A suction hose of 50 mm bore ends under a router's table, and this part connects it to the table's surface. The table plate is 30 mm thick with a 70 mm hole. A ring 6 mm thick with a bore of 50.2 rests in a recess round that hole, its top 2 mm below the plate's upper face, and carries the part. For fitting, the hose is drawn up through the hole, pushed on, clipped, and let down again with its clip. The air is at 0.5 bar below atmosphere and carries some dust. 240 a year are wanted.

All this needs is a smooth round end for a hose, so I cut it from standard PVC pipe, 50 outside with a 3 mm wall. PVC bonds well to the ring with epoxy and does not corrode.

The pipe fits the ring's 50.2 bore with 0.1 all round for the adhesive, and its top ends flush with the ring. At 78 long it reaches 50 below the table plate. That leaves 72 under the ring for hose and clip. Outside the pipe, the 70 mm hole has 10 mm all round for both to pass.

The bore of 44 keeps 77% of the hose's section. Half a bar on a 50 mm pipe loads a 3 mm wall with only 0.05 x 25 / 3 = 0.4 MPa.

CAD program (CadQuery, mm):

```python
"""Zone stub."""

import cadquery as cq

ZONE_PIPE = 50
STUB_L = 80
STUB_WALL = 3
STUB_FLANGE = (84, 6)
STUB_SEAT = (85, 8)


def onward(start, size):
    return (start, start + size)


def stub_flange_height():
    return onward(-STUB_SEAT[1], STUB_FLANGE[1])


result = (
    cq.Workplane("XY", origin=(0, 0, -STUB_L))
    .circle(ZONE_PIPE / 2)
    .circle(ZONE_PIPE / 2 - STUB_WALL)
    .extrude(stub_flange_height()[1] + STUB_L)
)
```
